A rotor boom is a square carbon tube inside a thin plastic shell, made as a left and a right half. Along the bottom, the halves meet edge to edge and need backing. Design the piece that joins them to each other and to the tube.

x runs along the boom from its middle, z up from the ground. The tube is 30 wide, its underside at z 404, and it ends at x ±450. Inside, the shell's bottom lies near z 392 over the middle 400 mm and climbs to about z 400 at x ±430. Cooling windows open in the shell from about x ±490. Drain holes of 5 mm lie 12 to each side of the seam. Two collars on the tube, 13 long at x 37 and −194, stand 3 below it.

The shell carries air loads only. Two per aircraft: 120 a year.

What is needed is a light filler with two good glue faces. I rout it from rigid PVC foam sheet, 12 mm thick, so that the sheet's thickness is the rail's width. Each half shell gets 6 mm of backing, and the rail's edge stays 3.5 mm clear of the drain holes.

The top edge is straight and lies on the tube. The bottom edge follows the shell, so the depth goes from about 12 mm in the middle to 4 mm at the ends. It stops at x ±430, because beyond that the shell closes on the tube and the foam would run out to a feather edge.

The profile has no recesses for the two collars. They have to be pared into the foam by 3 mm when the rail is fitted.

The model, in CadQuery:

```python
"""Boom keel rail, drawn on its side: x runs along the boom from its middle, y is the height above the ground, and z runs across the rail's width."""

import math
import cadquery as cq

SKIN = 0.8
ROTOR_X = 704
BOOM = [(0, 33, 391, 417, 451), (200, 33, 391, 418, 453), (350, 33, 394, 423, 458), (500, 35, 405, 437, 470), (620, 44, 423, 459, 483), (ROTOR_X, 53, 441, 471, 487), (770, 35, 458, 476, 487), (812, 5, 475, 480, 485)]
BOOM_SHAPE = [(1, 0), (0.93, 0.35), (0.72, 0.85), (0.32, 1), (0, 1)]
BOOM_DRAFT = 0.05
BOOM_TUBE = 30
BOOM_TUBE_Z = 419
BOOM_RAILS, BOOM_RAIL = {"Boom keel rail": (-1, -430, 430)}, 12  # keel or top, from, to; width


def along(rows, x):
    """A row between the given ones, on curves that never overshoot them; straight on beyond the ends."""
    k = max([0] + [i for i in range(len(rows) - 1) if rows[i][0] <= x])
    rate = lambda i: [(b - a) / (rows[i + 1][0] - rows[i][0]) for a, b in zip(rows[i][1:], rows[i + 1][1:])]
    slope = lambda i: rate(0) if i == 0 else rate(i - 1) if i == len(rows) - 1 else [2 * p * q / (p + q) if p * q > 0 else 0 for p, q in zip(rate(i - 1), rate(i))]
    h = rows[k + 1][0] - rows[k][0]
    t = (x - rows[k][0]) / h
    if not 0 <= t <= 1:
        return [a + t * h * m for a, m in zip(rows[k][1:], rate(k))]
    return [(1 + 2 * t) * (1 - t) ** 2 * a + t * (1 - t) ** 2 * h * p + t * t * (3 - 2 * t) * b + t * t * (t - 1) * h * q for a, b, p, q in zip(rows[k][1:], rows[k + 1][1:], slope(k), slope(k + 1))]


def spaced(a, b, step):
    count = max(round(abs(b - a) / step), 1)
    return [a + (b - a) * k / count for k in range(count + 1)]


def knots(count):
    return [0] * 3 + [k / (count - 3) for k in range(count - 2)] + [1] * 3


def spot(poles, t):
    k, span = knots(len(poles)), min(int(t * (len(poles) - 3)), len(poles) - 4)
    d = poles[span:span + 4]
    for r in (1, 2, 3):
        shares = [(t - k[span + r + j]) / (k[span + 4 + j] - k[span + r + j]) for j in range(4 - r)]
        d = [tuple(u + (v - u) * s for u, v in zip(a, b)) for a, b, s in zip(d, d[1:], shares)]
    return d[0]


def crossing(poles, axis, value):
    """The other coordinate, where a curve reaches this value."""
    low, high, rising = 0.0, 1.0, poles[-1][axis] > poles[0][axis]
    for _ in range(30):
        t = (low + high) / 2
        low, high = (t, high) if (spot(poles, t)[axis] < value) == rising else (low, t)
    return spot(poles, low)[1 - axis]


def normals(poles):
    """To the left of a polygon's way."""
    ways = [(b[0] - a[0], b[1] - a[1]) for a, b in zip(poles[:1] + poles, poles[1:] + poles[-1:])]
    return [(-v / math.hypot(u, v), u / math.hypot(u, v)) for u, v in ways]


def quarters(net, x, wall=0.0):
    """The lower and upper quarter of a hull's section, each from the chine to the middle, one wall inside the outer face."""
    out = []
    for side, here, aft, fore in zip((-1, 1), net(x), net(x - 1), net(x + 1)):
        moved = []
        for (y, z), (u, v), a, b in zip(here, normals(here), aft, fore):
            depth = side * wall * math.hypot(1, (u * (b[0] - a[0]) + v * (b[1] - a[1])) / 2)
            moved.append((y + depth * u, z + depth * v) if moved else (y + depth / u, z))
        moved[-2] = (moved[-2][0], moved[-1][1] + here[-2][1] - here[-1][1])
        out.append(moved)
    out[0][0] = out[1][0] = min(out[0][0], out[1][0])
    return out


def boom(x):
    half, keel, chine, top = along(BOOM, abs(x))
    return [[(half * u, chine + (z - chine) * v - side * half * u * BOOM_DRAFT * (v == 1)) for u, v in BOOM_SHAPE] for side, z in ((-1, keel), (1, top))]


def height(net, x, y, side, wall=0.0):
    """z of a hull's back (side 1) or belly (side -1)."""
    return crossing(quarters(net, x, wall)[side > 0], 0, abs(y))


def make_boom_rail(name):
    """Rigid foam across the seam of the boom's halves, which it also joins to the tube."""
    (side, start, end), wide = BOOM_RAILS[name], BOOM_RAIL
    edge = [(x, height(boom, x, wide / 2, side, SKIN)) for x in spaced(start, end, 30)]
    seat = BOOM_TUBE_Z + side * BOOM_TUBE / 2
    return (
        cq.Workplane("XY")
        .spline(edge)
        .lineTo(end, seat)
        .lineTo(start, seat)
        .close()
        .extrude(wide)
    )


result = make_boom_rail("Boom keel rail")
```
